A probe touches a chip at the end of a thin waveguide that must bear no load. This bracket carries the probe from the transmitter's shelf. Datum: probe tip; y back toward the transmitter, z up.

- Probe: 40 g, side face at x = -11, M3 threads at y = 75 and 86, z = 50.
- Waveguide: on x = 0, z = 50, y = 98 to 318, flanges 19 mm across.
- Shelf: top at z = -12, front edge at y = 344, 5.5 mm holes at x = -16, y = 351 and 369. The transmitter starts at y = 378.
- The chip's support, 40 mm wide, stands below up to z = 20.4 between y = 52 and 290. Shelf and probe can move 13 mm down.
- 1 N upward at the tip should lift it less than 0.03 mm.
- Five a year.

The chip's support sets the shape. With the probe 13 mm down, anything over it must stay above z = 33.4, so the arm runs with its underside at z = 35 and drops to the shelf only behind the support, as an L.

It is laser cut from 10 mm 6061 and stands on edge, 25 mm deep. The foot's underside is cut 1 mm over length and milled square to the plate's faces: a laser's edge 0.1 mm out of square over the 10 mm would lean the arm 0.6 mm at the probe's screws, 62 mm higher, and load the waveguide. For 1 N at the tip, bending over the 264 mm from foot to probe screws lifts the tip about 0.015 mm, half the limit. Sideways it is six times softer, which is the price of a slim arm.

It lies from x = -21 to -11, flat against the probe's face and 1.5 mm clear of the waveguide's flanges. The foot is 32 mm long and ends 2 mm before the transmitter. Two M5 threads in its underside take screws from below the shelf; two 3.4 mm holes take the probe's. It is anodised.

The part in OpenSCAD (millimetres):

```openscad
// Probe arm.
//
// It carries the probe, so that the waveguide bears no load.
//
// Drawn lying flat: x runs back from the probe's tip, y up from the shelf's top, and z from the outer face (x = -21 from the tip) to the probe's.
// The constants for height count from the floor, with the tip at 1600.

$fn = 96;
eps = 0.01;

PITCH = 0.8;      // M5
TAP_DRILL = 4.2;  // M5
CLEAR = 3.4;      // M3
TX_Z = 1588;
GUIDE_Z = 1650;
PROBE_ARM = [10, 25];  // thickness and depth
PROBE_ARM_Y = [68, 344, 376];  // tip, foot and heel
PROBE_ARM_Z = 1635;
PROBE_SCREWS = [[75, GUIDE_Z], [86, GUIDE_Z]];
PROBE_ARM_SCREWS = [351, 369];

// A hole down from z = 0.
module drill(d, depth) {
    translate([0, 0, -depth])
        cylinder(d = d, h = depth + eps);
}

// Blind threads, with the tap drill's run-out under them.
module tap(m, depth) {
    drill(m, depth);
    drill(TAP_DRILL, depth + 3 * PITCH);
}

// A polygon with all its corners rounded, inner and outer.
module outline(points, r) {
    offset(r = r) offset(delta = -r)
        offset(r = -r) offset(delta = r)
            polygon(points);
}

module probe_arm() {
    t = PROBE_ARM[0];
    depth = PROBE_ARM[1];
    tip = PROBE_ARM_Y[0];
    foot = PROBE_ARM_Y[1];
    heel = PROBE_ARM_Y[2];
    under = PROBE_ARM_Z - TX_Z;

    difference() {
        linear_extrude(t)
            outline([
                [tip, under], [foot, under], [foot, 0],
                [heel, 0], [heel, under + depth], [tip, under + depth]
            ], 2);

        for (p = PROBE_SCREWS)
            translate([p[0], p[1] - TX_Z, t])
                drill(CLEAR, t + eps);

        for (y = PROBE_ARM_SCREWS)
            translate([y, 0, t / 2])
                rotate([90, 0, 0])
                    tap(5, 12);
    }
}

probe_arm();
```
